At the foot of a toy's upright drive shaft sits a small gear that turns the wheel axle. Heights are above the axle's axis. The shaft's lower end is knurled, 1.8 mm across with a 0.25 chamfer at its tip, from 4.0 up to 8.1, where it thickens to 2 mm; a housing begins at 8.2. The axle has a nylon crown gear of 20 teeth, module 0.5, pressure angle 20°, to be driven at half the shaft's speed. Its teeth meet this gear between 4.9 and 5.9 up; their root plane is 3.375 from the shaft's axis and their tips are 2.15 from it. The crown's hub passes below, up to 2.1. Running torque is 3 mN·m at 387 rpm, and 18 when the toy is held. Greased; 100,000 a year.

Half speed against 20 teeth gives 10 teeth, moulded in acetal to run on nylon. So few teeth would be undercut, so I shift them by +0.3 module. Their tips come to 3.125 mm, which leaves 0.25 at the crown's roots. I make the dedendum 1.5 modules rather than the usual 1.25: the roots lie at 1.9 mm, again 0.25 clear of the crown's tips.

The bore is 1.76 mm for the 1.8 mm knurl, with about 1 mm of wall under the teeth, and it grips over about 3.6 mm of its 4.1 mm depth, between its own lead-in and the shaft's chamfer. It is closed below. The shaft's end stops on that floor, so the gear's height is right as soon as it is pressed home.

At 4.9 mm it is much longer than the mesh needs, because the press fit wants the length. It ends 3.2 mm above the axle's axis, clear of the hub. The 0.8 mm floor also takes the gate, dead centre.

CAD program (FreeCAD, mm):

```python
"""Shaft pinion, drawn upside down: z = 0 is its open upper end, 8.1 above the axle's axis, and z runs down to its closed end."""

import math
import FreeCAD as App
import Part
from FreeCAD import Vector

MODULE, PRESSURE_ANGLE, BACKLASH = 0.5, 20, 0.1
SHIFT = 0.3  # modules, outward
ADDENDUM = 0.95
PINION_DEDENDUM = 1.5  # modules
PINION_TEETH = 10
SEAT_BORE = 1.76
CAP_T = 0.8
SHAFT_PINION_Z = (12.2, 17.1)  # its ends in the toy, above the ground; the axle's axis is at 9


def polar(r, angle):
    """The point at radius r and an angle in radians."""
    return Vector(r * math.cos(angle), r * math.sin(angle), 0)


def tooth_angle(teeth, shift, r):
    """Half the angle, in radians, that an involute tooth takes up at radius r."""
    a = math.radians(PRESSURE_ANGLE)
    b = math.acos(min(MODULE * teeth / 2 * math.cos(a) / r, 1))
    return (math.pi / 2 + 2 * shift * math.tan(a) - BACKLASH / 2 / MODULE) / teeth + math.tan(a) - a - math.tan(b) + b


def tip_radius(teeth, shift, addendum=ADDENDUM):
    return MODULE * (teeth / 2 + addendum + shift)


def spur_outline(teeth, shift, dedendum):
    """A spur gear's outline at z = 0, with a tooth on the x axis."""
    pitch = MODULE * teeth / 2
    root, tip = pitch - MODULE * (dedendum - shift), tip_radius(teeth, shift)
    foot = max(root + 0.02, pitch * math.cos(math.radians(PRESSURE_ANGLE)))
    flank = [(r, tooth_angle(teeth, shift, r)) for r in (foot, (foot + tip) / 2, tip)]
    half = flank[0][1]
    step = 2 * math.pi / teeth
    edges = []
    for i in range(teeth):
        mid = i * step
        right = [polar(r, mid - a) for r, a in flank]
        left = [polar(r, mid + a) for r, a in reversed(flank)]
        root_start = polar(root, mid + half)
        root_end = polar(root, mid + step - half)
        edges += [
            Part.LineSegment(polar(root, mid - half), right[0]).toShape(),
            Part.Arc(*right).toShape(),
            Part.LineSegment(right[2], left[0]).toShape(),
            Part.Arc(*left).toShape(),
            Part.LineSegment(left[2], root_start).toShape(),
            Part.Arc(root_start, polar(root, mid + step / 2), root_end).toShape(),
        ]
    return Part.Face(Part.Wire(edges))


def blind_bore(depth, d):
    """A press seat from z = 0 up, with a lead-in; the shaft's end stops on its floor."""
    r = d / 2
    lead_in = Part.makeCone(r + 0.2, r, 0.3)
    return lead_in.fuse(Part.makeCylinder(r, depth - 0.3, Vector(0, 0, 0.3)))


width = SHAFT_PINION_Z[1] - SHAFT_PINION_Z[0]
gear = spur_outline(PINION_TEETH, SHIFT, PINION_DEDENDUM).extrude(Vector(0, 0, width))
result = gear.cut(blind_bore(width - CAP_T, SEAT_BORE))
Part.show(result)
```
